- Closes the underside of a robot arm's base, which stands on a bench and is hosed down (IP66).
- Heights count upward from the bench surface. The base has a recess Ø99.5 whose floor is at 4.2 mm. In that floor is an opening of Ø80.
- An O-ring of 83 × 1.5 lies in a groove in the floor, Ø82.5 to Ø86.5 and 1.2 deep, and needs a flat face against it.
- Eight M3 threads, 7.5 deep, on Ø92, the first at 22.5° from the base's socket.
- Nothing may touch the bench, or the base will rock.
- Carries no load but water jets and the O-ring's push.
- 300 a year.

A flat lid is enough: the recess gives the outline and the groove is already in the base. I cut a Ø99 disc by laser from 5052 sheet, which stands up to water unpainted. That leaves 0.25 mm all round.

Thickness comes from the height. With 2 mm of sheet against the floor, the outer face is at 2.2 mm. An M3 button head is 1.65 mm high, so it ends 0.55 mm above the bench. A normal cap head, 3 mm high, would stick out by 0.8 mm.

The eight 3.4 mm holes on Ø92 begin at Ø88.6, outside the O-ring's groove, so the screws need no seals of their own. They sit 35 mm apart and squeeze the cord from 1.5 to 1.2 mm.

The part in CadQuery (millimetres):

```python
"""Base plate. z = 0 is its outer face, 2.2 above the bench, and +z runs up into the base; +x points to the base's socket."""

import cadquery as cq

CLEARANCE = {2: 2.4, 2.5: 2.9, 3: 3.4, 4: 4.5, 5: 5.5, 6: 6.6}
PLATE_D = 99
PLATE_T = 2
PLATE_SCREWS = dict(m=3, length=8, pcd=92, count=8, first=22.5)  # a circle of screws; first: the angle of the first


plate = (
    cq.Workplane("XY")
    .circle(PLATE_D / 2)
    .polarArray(PLATE_SCREWS["pcd"] / 2, PLATE_SCREWS["first"], 360, PLATE_SCREWS["count"])
    .circle(CLEARANCE[PLATE_SCREWS["m"]] / 2)
    .extrude(PLATE_T)
)

result = plate
```
